Operators look into a robot cell through a window in its tall sheet-steel door. The pane must keep thrown parts inside.

- Datum: the window's centre.
- The opening is 576 mm wide and 622 mm high, with 55 mm corner radii, in 2 mm sheet.
- Inside the door, the heads of the handle's screws (13 mm across) lie 328 mm to one side of the centre. The pane must clear them.
- A person may lean on it from outside with 200 N.
- No screw heads or holes are wanted round the window.
- The door is opened daily and wiped with mild cleaner.
- 60 a year.

Glass could break into the cell, so the pane is polycarbonate, 5 mm thick and tinted. It is routed from flat sheet; at 60 a year no tool is needed.

It lies behind the door's sheet. A part thrown from inside then presses the pane against the steel and doesn't load the bond.

The pane measures 620 x 666 mm, which gives 22 mm of overlap all round for acrylic foam tape. That is about 54,600 mm² of bond. A 200 N push from outside loads it by 0.004 MPa on average, and the pane's own 2.5 kg by much less. The tape also lets the plastic expand more than the steel does.

The corners keep the opening's 55 mm radius, so the overlap grows there and never falls below 22 mm. The side edge lies 310 mm from the centre and clears the handle's screw heads by 11.5 mm.

The model, in build123d:

```python
"""Tall pane."""

from build123d import *

TALL_WINDOW = (576, 622)
WINDOW_R = 55
PANE_T = 5
PANE_LAP = 22


def pad(w, h, r, z0, z1, points=((0, 0),), face=Location(), mode=Mode.ADD):
    with BuildSketch(mode=Mode.PRIVATE) as outline:
        with Locations(*points):
            RectangleRounded(w, h, r)
    extrude(face * Pos(0, 0, z0) * outline.sketch, z1 - z0, mode=mode)


with BuildPart() as pane:
    pad(TALL_WINDOW[0] + 2 * PANE_LAP, TALL_WINDOW[1] + 2 * PANE_LAP, WINDOW_R, 0, PANE_T)

result = pane.part
```
